- A round hollow in a removable side panel, where fingers get behind a handle to pull the panel off.
- The panel is 3 mm plastic sheet with a 104 mm hole.
- The handle is a separate arched plate that lies on the hollow's rim. It has three pegs, 2.6 mm thick and 3 mm long, on a 48.5 mm radius at -100°, 0° and 100°. Both parts may be a few tenths out.
- Pull: 50 N outward through the handle.
- Fingertips need about 10 mm of depth and no sharp edges.
- Seen and touched daily; painted.
- 120 a year.

At 120 a year an injection mould never pays for itself, so the dish is printed in nylon powder, then sanded and painted.

It goes in from outside. A 110 mm rim, 1.2 mm thick, lies on the panel and covers the edge of the hole. Below it a 103.4 mm spigot centres the dish with 0.3 mm a side. A pull tries to lift the rim off, but the bonded ring from 104 to 110 mm has about 1,000 mm², so 50 N is only 0.05 MPa.

The floor lies 10 mm below the rim and is 2 mm thick. A 10 mm radius where it meets the wall suits fingertips and a cloth.

The peg holes are 3.4 mm wide and 3.5 mm deep. The 0.8 mm of play takes up the scatter of two prints, and adhesive fills it.

The model, in CadQuery:

```python
"""Grip dish."""

import math
import cadquery as cq

WALL = 3
DISH_D = 110
DISH_HOLE = 104
DISH_RIM = 1.2
DISH_DEEP = 10
PEG_R = 48.5
PEG_ANGLES = (-100, 0, 100)
PEG_HOLE = 3.4


def sin(angle):
    return math.sin(math.radians(angle))


def cos(angle):
    return math.cos(math.radians(angle))


def ring_of(radius, angles, x=0, y=0):
    return [(x + radius * cos(a), y + radius * sin(a)) for a in angles]


rim, seat, mouth, floor, skin_t = DISH_D / 2, DISH_HOLE / 2 - 0.3, 45.5, DISH_RIM - DISH_DEEP, 2
dish = (
    cq.Workplane("XZ")
    .polyline([(0, floor - skin_t), (mouth - 2, floor - skin_t), (seat, -WALL - 1), (seat, 0), (rim, 0), (rim, DISH_RIM),
               (mouth, DISH_RIM), (mouth - 7, floor), (0, floor)])
    .close()
    .revolve(360, (0, 0), (0, 1))
)
# the edge round the dish's floor is the smallest circle
dish = dish.edges(cq.selectors.RadiusNthSelector(0)).fillet(10)
dish = dish.faces(">Z").edges().fillet(0.8)
dish = (
    dish.faces(">Z")
    .workplane(origin=(0, 0, DISH_RIM))
    .pushPoints(ring_of(PEG_R, PEG_ANGLES))
    .hole(PEG_HOLE, 3.5)
)

result = dish
```
